Beside a diesel engine, a 2 L coolant overflow bottle weighing 2.35 kg when full needs a support from the skid, and its level must be readable from the outboard side. The datum lies on the flat top of a skid bearer, directly below the bottle's upright mounting face: two M8 threads in the bearer are 35 and 75 mm outboard of it, and the bearer's flat ends 48 mm toward the engine. The bottle, 145 mm wide and 80 mm deep, stands inboard of its mounting face, with its bottom 775 mm up and its middle 38 mm toward the engine, and has two M8 inserts 84 mm apart, 50 mm above its bottom; we need 150 stands a year.

One strip of 8 mm S235, laser-cut and bent once, reaches from the bearer to the bottle without a weld. The bend's inside radius is 12 mm, as a tighter one could crack steel of this thickness, and the inner bolt's head clears it by 7 mm.

The upright is 50 mm wide and stands on the line of the threads, not under the bottle's middle. There its foot would hang 15 mm over the end of the bearer's flat. It holds one insert itself, and an arm carries a finger 28 mm wide across to the other.

The stand is on the side from which the level is read. It therefore ends 75 mm above the bottle's bottom, and the arm stays below the bottle. Between upright and finger a gap of 45 mm shows the low level.

The foot is narrowest at its inner bolt hole, where 41 x 8 mm remain. Even if the bearer didn't prop it inboard of there, the bottle's 23 N, 75 mm away, would make only 23 x 75 / 437 = 4 MPa at rest.

Shaking sets the thickness. A 4 mm strip would do at rest, with 23 x 75 / 109 = 16 MPa. At 1 g across the sheet, though, the bottle's 23 N act 880 mm up and would make 23 x 880 / 109 = 186 MPa at that hole, and the strip's own 16 N, 418 mm up, would add 61 MPa. With the 16 MPa that is 263 MPa, while S235 yields at 235, and the bottle would sway by some 120 mm. In 8 mm the bottle makes 23 x 880 / 437 = 46 MPa, the stand's own 31 N, 420 mm up, add 30 MPa and the weight at rest 4 MPa, which is 80 MPa in all, and the sway is some 20 mm. The bottle's two screws are 16 mm long, so that they enter the inserts by 8 mm.

The model, in FreeCAD:

```python
"""Bottle stand. y = 0 is the face that the bottle lies on."""

import math

import FreeCAD as App
import Part
from FreeCAD import Vector


def about(size, middle=0):
    """The two ends of a size that is centred on a place."""
    return middle - size / 2, middle + size / 2


DECK = 480  # top of the skid
CLEARANCE = {4: 4.5, 5: 5.5, 6: 6.6, 6.3: 7, 8: 9, 10: 11, 12: 13.5, 16: 17.5, 20: 22}
BOTTLE_AT = (1950, -800, 1255)
BOTTLE_STAND_X, BOTTLE_STAND_T, BOTTLE_BOLTS = 1912, 8, ((-42, 50), (42, 50))  # thick enough for 1 g across the sheet
X, Y, Z = Vector(1, 0, 0), Vector(0, 1, 0), Vector(0, 0, 1)


def block(xs, ys, zs):
    """A box between limits."""
    low, high = zip(xs, ys, zs)
    return Part.makeBox(*(b - a for a, b in zip(low, high)), Vector(*low))


def bosses(places, way, diameter, length):
    return [Part.makeCylinder(diameter / 2, length, Vector(*at), way) for at in places]


def folded(depth, height, t, radius, xs):
    """A sheet bent once, from its outside sizes and the inside radius."""
    low, high = xs
    outer = radius + t
    middle = math.sqrt(0.5)

    def at(y, z):
        return Vector(low, y, z)

    def bend(r):
        """The point halfway round the bend."""
        return at(-outer + r * middle, outer - r * middle)

    edges = [
        Part.LineSegment(at(-depth, 0), at(-outer, 0)),
        Part.Arc(at(-outer, 0), bend(outer), at(0, outer)),
        Part.LineSegment(at(0, outer), at(0, height)),
        Part.LineSegment(at(0, height), at(-t, height)),
        Part.LineSegment(at(-t, height), at(-t, outer)),
        Part.Arc(at(-t, outer), bend(radius), at(-outer, t)),
        Part.LineSegment(at(-outer, t), at(-depth, t)),
        Part.LineSegment(at(-depth, t), at(-depth, 0)),
    ]
    section = Part.Face(Part.Wire([edge.toShape() for edge in edges]))
    return section.extrude(X * (high - low))


BOTTLE_STAND_BOLTS = [(0, -35), (0, -75)]

t, seat, shift = BOTTLE_STAND_T, BOTTLE_AT[2] - DECK, BOTTLE_AT[0] - BOTTLE_STAND_X
stand = folded(95, seat + 75, t, 1.5 * t, about(50))
stand = stand.multiFuse([
    block((0, shift + 60), (-t, 0), (seat - 35, seat - 2)),
    block((shift + 32, shift + 60), (-t, 0), (seat - 35, seat + 75)),
]).removeSplitter()
holes = bosses([(shift + u, 0, seat + z) for u, z in BOTTLE_BOLTS], Y * -1, CLEARANCE[8], t)
holes += bosses([(u, v, 0) for u, v in BOTTLE_STAND_BOLTS], Z, CLEARANCE[8], t)

result = stand.cut(holes)
Part.show(result)
```
